An ejector cartridge slides into a long blind bore, and its slim tip must seal against the air supply at the far end. Please design the seat for that tip. Two go into each gripper, so 1,000 a year.

Measure from the apex of the bore's 118 degree drill point. The bore is reamed to 20 mm down to 6.5 mm from the apex; past that it is as drilled, 19.7 mm. Supply air enters at the apex at up to 7 bar. The cartridge's tip lies 8 mm out. It is 11.85 mm in diameter up to 20 mm from the apex, then widens to 19.5 mm. It carries an O-ring of 2 mm cord, centred at 13.5 mm and about 12.7 mm across in its groove before it is squeezed, which needs a 12 mm seat. The cartridge comes out for cleaning and goes back many times without cutting that ring. The seat itself stays in the bore.

The ring needs a smooth 12 mm seat deep inside a 20 mm bore, which is easier to turn as a separate ring than to cut in place. It is 6061-T6, with outside, bore and lead-in turned in one chucking so that they run true.

The outside is 19.95 mm. That leaves 0.05 mm on diameter for a retaining compound, which holds the bush and seals round it. At 7 bar the air pushes on it with 201 mm² x 0.7 = 141 N. Over about 765 mm² of bond that is under 0.2 MPa.

The front edge is 18 mm across and meets the drill's cone 5.4 mm from the apex, so depth needs no gauge. The bevel behind it reaches full size 6.9 mm from the apex, where the bore is already reamed. With 14 mm of length, the bush ends 0.6 mm before the cartridge widens.

The mouth opens to 14 mm and narrows at 20 degrees a side. The ring, at 12.7 mm, enters the cone before it is squeezed.

The model, in CadQuery:

```python
"""Nozzle bush. Its tip rests on the drill's cone at the end of the ejector bore.

z = 0 is that tip, 5.4 mm from the cone's apex, and z rises toward the bore's open end."""

import math
import cadquery as cq

BORE_D = 20
RING_LEAD = 20
BUSH_BORE, BUSH_MOUTH, BUSH_TIP_D, BUSH_L, BUSH_BEVEL, BUSH_GAP = 12, 14, 18, 14, 1.5, 0.05  # the seat for the cartridge's tip, bonded into the bore's end
EDGE = 0.3


def point(d, angle):
    """Height of the cone that a drill leaves."""
    return d / 2 / math.tan(math.radians(angle / 2))


outside = BORE_D - BUSH_GAP
outline = [(BUSH_BORE, 0), (BUSH_TIP_D, 0), (outside, BUSH_BEVEL), (outside, BUSH_L - EDGE), (outside - 2 * EDGE, BUSH_L), (BUSH_MOUTH, BUSH_L),
           (BUSH_BORE, BUSH_L - point(BUSH_MOUTH - BUSH_BORE, 2 * RING_LEAD))]
bush = (
    cq.Workplane("XZ")
    .polyline([(d / 2, z) for d, z in outline])
    .close()
    .revolve(360, (0, 0), (0, 1))
)

result = bush
```
